Three extension springs balance the arms of a gauging robot. Their inner hooks need one common anchor on top of the machine's hub. Yearly need: 600.

Datum: the hub's vertical axis and the top of its three bosses.
- The bosses are 12 mm across at radius 22 mm, at 0°, 120° and 240°, with M5 threads.
- Each hook goes round a bush 8 mm across and 16 mm long on a 5 mm pin. The pins are level, square to the radius, at radius 84 mm and 5 mm high, at 60°, 180° and 300°.
- The hook wire is 2.8 mm thick.
- Each spring pulls outward with up to 300 N, and at up to 70° below level.
- The arms swing past: stay within radius 95 mm and, beyond radius 70 mm, within 26 mm either side of each spring's centreline.

One flat plate can carry all three pins, so the springs' outward pulls largely cancel inside it. It is laser cut from 10 mm aluminium 6061-T6. The pins then lie at mid-thickness, and both prongs of each fork are reamed in line.

Each fork is 30 mm wide with an 18 mm gap for the 16 mm bush. The gap runs 10 mm behind the pin, clear of the hook's 6.8 mm outer radius. The prongs end at radius 90 mm.

The steepest pull bends the plate most: 300 × sin 70° = 282 N. At radius 30 mm the lever is 54 mm and the arm is 35 mm wide, so the stress is 282 × 54 / 588 = 26 MPa. The arms widen toward the hub, and 8 mm rounds blend them into it.

CAD program (FreeCAD, mm):

```python
"""Spring spider. Three forks, whose pins and bushes carry the balance springs' hooks"""

import math
import FreeCAD as App
import Part
from FreeCAD import Vector

LOBES, ARMS = (0, 120, 240), (60, 180, 300)
HINGE_R = 90
HOOK_R = HINGE_R - 6
HOOK_PIN = 5
SPIDER_T, SPIDER_SCREW_R, SPIDER_ROOT, SPIDER_FORK = 10, 22, 20, (30, 18, 10, 6)  # fork: wide, gap, behind the pin, beyond it
DOWN = Vector(0, 0, -1)
LEAD_IN = 0.4


def polar(angle, radius, side=0, z=0):
    return App.Rotation(Vector(0, 0, 1), angle).multVec(Vector(radius, side, z))


def prism(corners, height):
    """A solid from corners (x, y, radius), drawn along Z."""
    points = [Vector(x, y, 0) for x, y, radius in corners]
    solid = Part.Face(Part.makePolygon(points + points[:1])).extrude(Vector(0, 0, height))
    for x, y, radius in corners:
        if radius:
            middle = Vector(x, y, height / 2)
            solid = solid.makeFillet(radius, [e for e in solid.Edges if e.CenterOfMass.distanceToPoint(middle) < 0.001])
    return solid


def both_sides(half):
    """Corners of the +Y half, and their mirror images."""
    return [*half, *((c[0], -c[1], *c[2:]) for c in reversed(half) if c[1])]


def spider_bores():
    wide = SPIDER_FORK[0]
    tools = [Part.makeCylinder(5.5 / 2, SPIDER_T, polar(a, SPIDER_SCREW_R, 0, SPIDER_T), DOWN) for a in LOBES]
    for a in ARMS:
        at, way = polar(a, HOOK_R, -wide / 2, SPIDER_T / 2), polar(a, 0, 1)
        tools.append(Part.makeCylinder(HOOK_PIN / 2, wide, at, way))
        tools.append(Part.makeCone(HOOK_PIN / 2 + LEAD_IN, HOOK_PIN / 2, LEAD_IN, at, way))
    return tools


def spider_body():
    wide, gap, behind, beyond = SPIDER_FORK
    half = [(0, SPIDER_ROOT, 0), (HOOK_R - 2 * behind, wide / 2, 0), (HOOK_R + beyond, wide / 2, 2), (HOOK_R + beyond, gap / 2, 2), (HOOK_R - behind, gap / 2, 3)]
    arm = prism(both_sides(half), SPIDER_T)
    # The hub's seam is turned into an arm
    hub = Part.makeCylinder(SPIDER_SCREW_R + 8, SPIDER_T).rotated(Vector(0, 0, 0), Vector(0, 0, 1), ARMS[1])
    body = hub.multiFuse([arm.rotated(Vector(0, 0, 0), Vector(0, 0, 1), a) for a in ARMS]).removeSplitter()
    roots = [e for e in body.Edges
             if e.BoundBox.ZLength > SPIDER_T / 2 and math.hypot(e.CenterOfMass.x, e.CenterOfMass.y) < SPIDER_SCREW_R + 9]
    return body.makeFillet(8, roots)


result = spider_body().cut(spider_bores())
Part.show(result)
```
